Two upright side plates of a helicopter frame can rack sideways between the landing gear and the deck above it. In the same space a hot muffler hangs over the wiring. One part should deal with both.

Datum: midway between the plates, at the underside of the deck, level with the plates' screw holes.
- Plates: inner faces at ±78 mm, with 4.5 mm holes 12 and 94 mm down.
- Muffler: 50 mm diameter, 148 mm long across the frame, axis 64 mm ahead and 68 mm down; its shell may reach 250 °C.
- Leads: running fore and aft, 54 to 66 mm from the middle on both sides, their tops 117 mm down.
- A starter stands 104 mm ahead.
- One sensor lead passes fore and aft on the centreline, 11 mm down, in a grommet for a 9 mm hole.
- Side load in a slipping landing: 130 N.
- 200 a year.

One bent sheet can do both jobs. A web across the frame stops the racking, and its lower edge turns forward as a tongue between muffler and leads. Nylon would soften there, so I use 2 mm 5052, which bends cleanly at a 2 mm inside radius.

Two flanges, 103 mm high, turn aft and take the plates' screws. The tongue is 144 mm wide and reaches 80 mm ahead of the web. It covers the muffler's full depth with 4 mm to spare, lies 15 mm under it, and stops 11 mm short of the starter.

The flanges set the thickness, not the web. If one screw took all 130 N, 11 mm from the web, it would bend some 20 mm of flange with 1430 N mm, which is about 107 N/mm². 5052-H32 yields near 190 N/mm², and 1.5 mm sheet would reach that. In the web, 130 N over the roughly 110 mm² left beside the holes is just over 1 N/mm² of shear, and even the 22 mm strip between them, bent alone over their 50 mm height, would see only 20 N/mm². So two 50 mm holes in the web can save 21 g. A 9 mm hole takes the grommet. The tongue is narrower than the frame, so its bend stays clear of the flange bends.

CAD program (CadQuery, mm):

```python
"""Frame bulkhead. Keeps the side plates square between landing gear and lower deck; its tongue shields the leads from the muffler.

Drawn where it lies in the aircraft: the brief's datum is at (0, -53, 380), the nose points to -y, and z is up."""

import cadquery as cq

FRAME_IN, PLATE_T = 78, 2
WEB_Y, WEB_TOP, WEB_FLANGE_TO, SHIELD_Z, SHIELD_FROM, WEB_SCREWS = -66, 379, -44, 270, -146, ((-53, 286), (-53, 368))
ENGINE_Z = 386
HALL_DROP = 17
FUEL_LINE_HOLE = 9
CLEAR = {3: 3.4, 4: 4.5, 5: 5.5, 6: 6.6}
SIDES = (1, -1)  # port, starboard


def mirrored(points):
    return [(-p[0], *p[1:]) for p in reversed(points)]


BEND_R = 2
WEB_HALF, WEB_FOOT, HALL_Z = FRAME_IN - PLATE_T - BEND_R, SHIELD_Z + PLATE_T + BEND_R, ENGINE_Z - HALL_DROP  # the web ends where its bends begin
WEB_HOLES = [(50, [(s * 36, 322) for s in SIDES]), (FUEL_LINE_HOLE, [(0, HALL_Z)])]

back = WEB_Y + PLATE_T
side = [(FRAME_IN - PLATE_T, back), (FRAME_IN - PLATE_T, WEB_FLANGE_TO), (FRAME_IN, WEB_FLANGE_TO), (FRAME_IN, WEB_Y)]
tongue = [(WEB_Y, WEB_TOP), (WEB_Y, SHIELD_Z + PLATE_T), (SHIELD_FROM, SHIELD_Z + PLATE_T), (SHIELD_FROM, SHIELD_Z), (back, SHIELD_Z), (back, WEB_TOP)]

channel = (
    cq.Workplane("XY", origin=(0, 0, WEB_FOOT + PLATE_T))
    .polyline(side + mirrored(side))
    .close()
    .extrude(WEB_TOP - WEB_FOOT - PLATE_T)
    .edges("|Z")
    .filter(lambda e: abs(e.Center().y - back) < 0.1)
    .fillet(BEND_R)
    .edges("|Z and <Y")
    .fillet(BEND_R + PLATE_T)
)
shield = (
    cq.Workplane("YZ", origin=(PLATE_T - WEB_HALF, 0, 0))
    .polyline(tongue)
    .close()
    .extrude(2 * (WEB_HALF - PLATE_T))
    .edges(cq.selectors.NearestToPointSelector((0, WEB_Y, SHIELD_Z + PLATE_T)))
    .fillet(BEND_R)
    .edges(cq.selectors.NearestToPointSelector((0, back, SHIELD_Z)))
    .fillet(BEND_R + PLATE_T)
)
piece = channel.union(shield)
piece = piece.cut(cq.Workplane("YZ").pushPoints(WEB_SCREWS).circle(CLEAR[4] / 2).extrude(FRAME_IN, both=True))
for d, centres in WEB_HOLES:
    piece = piece.cut(cq.Workplane("XZ", origin=(0, back, 0)).pushPoints(centres).circle(d / 2).extrude(PLATE_T))

result = piece
```
